Each gripper has twelve heads that grip bottle necks with an inflated rubber cuff. This is the head's upper half, which closes the air room; 7,200 are needed a year.

Depths count from its top, which meets the collar of a steel stem:
- Stem: undercut 10.4 mm across from 0 to 2, with an O-ring 10 × 1.5 on it; thread M12 × 1 from 2 to 20; collar 16 mm across; air comes out sideways at 22.5.
- Sleeve below: outside 58 mm, upper end at 12, inside thread M54 × 1 from 14 to 23; below that its bore narrows from 52.8 mm to 51.6 mm at 70.
- A ledge in the sleeve at 70 carries the cuff's rim, 3.5 mm thick and 36 to 51 mm across. It must be squeezed airtight.
- Heads stand at 62 mm pitch.
- Air at 2 bar, on and off with every carton.
- The sleeve is unscrewed from it by hand to change a cuff.

At 7,200 a year a mould is right, and acetal suits threads that are turned by hand. Both threads are cut after moulding, so the tool needs no unscrewing cores.

A long skirt reaches down inside the sleeve to 67.2, where it presses the cuff's rim from 3.5 to 2.8 mm. The cap's outer rim meets the sleeve's end at 12, so this squeeze is the same however hard the head is screwed up. At the tip the skirt is 1.45 mm thick; 2 bar gives 0.2 × 24 / 1.45 = 3.3 MPa, little for acetal even in fatigue.

In the middle an 18 mm boss takes the stem's thread and ends at 21, just above the air outlet. Six ribs of 1.6 mm tie it to the skirt. A recess in the top holds an O-ring under the stem's collar.

The outside is 61 mm, which leaves 1 mm between heads. A narrow groove parts the outer rim from the threaded wall, so that no section is thick enough to sink.

CAD program (CadQuery, mm):

```python
"""Head cap. z = 0 on its top and z counts downward, so the model stands upside down."""

import cadquery as cq

STEM_DOWN, STEM_THREAD = 20, 12
CAP_D, CAP_HEIGHT, CAP_WALL = 61, 12, 2.5
CAP_BOSS, CAP_SKIRT, CAP_THREAD = 18, 50.8, 54
CAP_RIBS, CAP_RIB, CAP_RIB_END = 6, 1.6, 18
SLEEVE_END = 82
BELL_DEPTH = 12
CUFF_RIM = 3.5
SQUEEZE = 0.2
STEM_O_RING = (10, 1.5)

LEDGE, (THREAD_START, THREAD_END) = SLEEVE_END - BELL_DEPTH, (14, 21)
RELIEF = (STEM_THREAD - 1.6, 2)
SKIRT_END = LEDGE - (1 - SQUEEZE) * CUFF_RIM
SEAL_SEAT = (RELIEF[0] + 2 * (1 - SQUEEZE) * STEM_O_RING[1], RELIEF[1] + 0.2)
CAP_PROFILE = [
    (STEM_THREAD - 1.6, SEAL_SEAT[1]),
    SEAL_SEAT,
    (SEAL_SEAT[0], 0.3),
    (SEAL_SEAT[0] + 0.6, 0),
    (CAP_D - 4, 0),
    (CAP_D - 0.5, 1.7),
    (CAP_D, CAP_HEIGHT),
    (CAP_D - 4.2, CAP_HEIGHT),
    (CAP_D - 4.4, CAP_WALL),
    (CAP_THREAD + 0.5, CAP_WALL),
    (CAP_THREAD + 0.3, THREAD_START - 1),
    (CAP_THREAD, THREAD_START - 1),
    (CAP_THREAD, THREAD_END),
    (CAP_SKIRT + 1.4, THREAD_END + 0.9),
    (CAP_SKIRT, SKIRT_END),
    (CAP_SKIRT - 2.9, SKIRT_END),
    (CAP_SKIRT - 4.3, CAP_WALL),
    (CAP_BOSS + 0.5, CAP_WALL),
    (CAP_BOSS, STEM_DOWN + 1),
    (STEM_THREAD - 1.1, STEM_DOWN + 1),
]


def turned(profile):
    """The closed profile of (diameter, z) corners, revolved about the z axis."""
    points = [(d / 2, z) for d, z in profile]
    return cq.Workplane("XZ").polyline(points).close().revolve(360, (0, 0, 0), (0, 1, 0))


def cap_moulding():
    """Ribs tie the stem's boss to the skirt."""
    cap = turned(CAP_PROFILE)
    x0, x1 = CAP_BOSS / 2 - 1, CAP_SKIRT / 2 - 0.8
    rib = (
        cq.Workplane("XY", origin=(0, 0, CAP_WALL))
        .center((x0 + x1) / 2, 0)
        .rect(x1 - x0, CAP_RIB)
        .extrude(CAP_RIB_END - CAP_WALL, taper=0.6)
    )
    for i in range(CAP_RIBS):
        cap = cap.union(rib.rotate((0, 0, 0), (0, 0, 1), i * 360 / CAP_RIBS))
    return (
        cap.edges()
        .filter(lambda e: abs(e.Center().z - CAP_WALL) < 0.01 and e.positionAt(0.5).Length < CAP_SKIRT / 2)
        .fillet(1.2)
    )


stem = cq.Workplane("XY").circle(STEM_THREAD / 2).extrude(STEM_DOWN + 1)

result = cap_moulding().cut(stem)
```
